The front of a feed mixer's unloading trough hangs on two arms from the tub. This is the arm on the plain side, one per machine, 30 a year. Distances run back from the rear face of the trough's front wall, in mm, and the arm's end is joined to that wall. A lug on the tub carries the arm from below: it ends at 426 and has an upright M10 thread at 488. The tub's rounded wall lies behind, at 536 on the arm's inner side and 583 on its outer side, 38 farther out. The load is 1 kN down at the front wall. On the outer side hangs a rubber curtain with M5 screws at 58, 188, 318 and 448. Feed and rain wet it.

The arm is a cantilever 426 long, so 1 kN bends it with 426 Nm. A square stainless tube, 38.1 with a 4.76 wall and rounded corners, has 5.6 cm³ of section: 76 MPa, and about 1.2 mm of droop. The wall is also thick enough to tap, so the curtain's four M5 screws need no nuts inside the tube.

The tube is sawn square in front, for the weld to the wall. The tub's end is mitred at 45 degrees because the tub's wall falls away outward at about that slope. The arm so ends 17 from it inside and 26 outside, and little feed gets through.

One 11 hole, through top and bottom at 488, takes an M10 bolt that draws the tube down on its lug.

The part in FreeCAD (millimetres):

```python
"""Far tie: the arm on the plain side. z runs forward from the middle of its mitred end to the front wall at 537.94; x points outward, y up."""

import FreeCAD as App
import Part
from FreeCAD import Vector

T5 = 4.76
T8 = 7.94
CLEAR = {3: 3.4, 4: 4.5, 5: 5.5, 6: 6.6, 8: 9, 10: 11, 12: 13.5, 14: 15.5, 16: 17.5, 20: 22}  # ISO 273 clearance holes
RAIL_FRONT = 1970
RAIL_T = T8
WALL_X = RAIL_FRONT + RAIL_T
TIE = 38.1
TIE_BACK = 1440
TIE_BOLT_X = 1490
CURTAIN_SCREW_XS = (1530, 1660, 1790, 1920)
X = Vector(1, 0, 0)
Y = Vector(0, 1, 0)


def drill(shape, d, depth, way, *points):
    """Cylinders cut from the shape, from the points on along way."""
    return shape.cut([Part.makeCylinder(d / 2, depth, Vector(*p), way) for p in points])


def rounded_bar(w, h, r, length):
    """Solid bar along z with its long edges rounded."""
    block = Part.makeBox(w, h, length, Vector(-w / 2, -h / 2, 0))
    return block.makeFillet(r, [e for e in block.Edges if e.BoundBox.ZLength > length / 2])


def box_tube(w, h, wall, length):
    """Hollow section along z, w wide in x."""
    outer = rounded_bar(w, h, 1.5 * wall, length)
    inner = rounded_bar(w - 2 * wall, h - 2 * wall, 0.5 * wall, length)
    return outer.cut(inner)


bar = box_tube(TIE, TIE, T5, WALL_X - TIE_BACK + TIE)
bar.translate(Vector(0, 0, -TIE))

mitre = Part.Face(Part.makePolygon([
    Vector(-2 * TIE, -TIE, 2 * TIE),
    Vector(2 * TIE, -TIE, -2 * TIE),
    Vector(-2 * TIE, -TIE, -2 * TIE),
    Vector(-2 * TIE, -TIE, 2 * TIE),
])).extrude(Vector(0, 2 * TIE, 0))
bar = bar.cut(mitre)

bar = drill(bar, CLEAR[10], TIE, Y, (0, -TIE / 2, TIE_BOLT_X - TIE_BACK))
bar = drill(bar, 5, T5, -X, *[(TIE / 2, 0, x - TIE_BACK) for x in CURTAIN_SCREW_XS])

result = bar
Part.show(result)
```
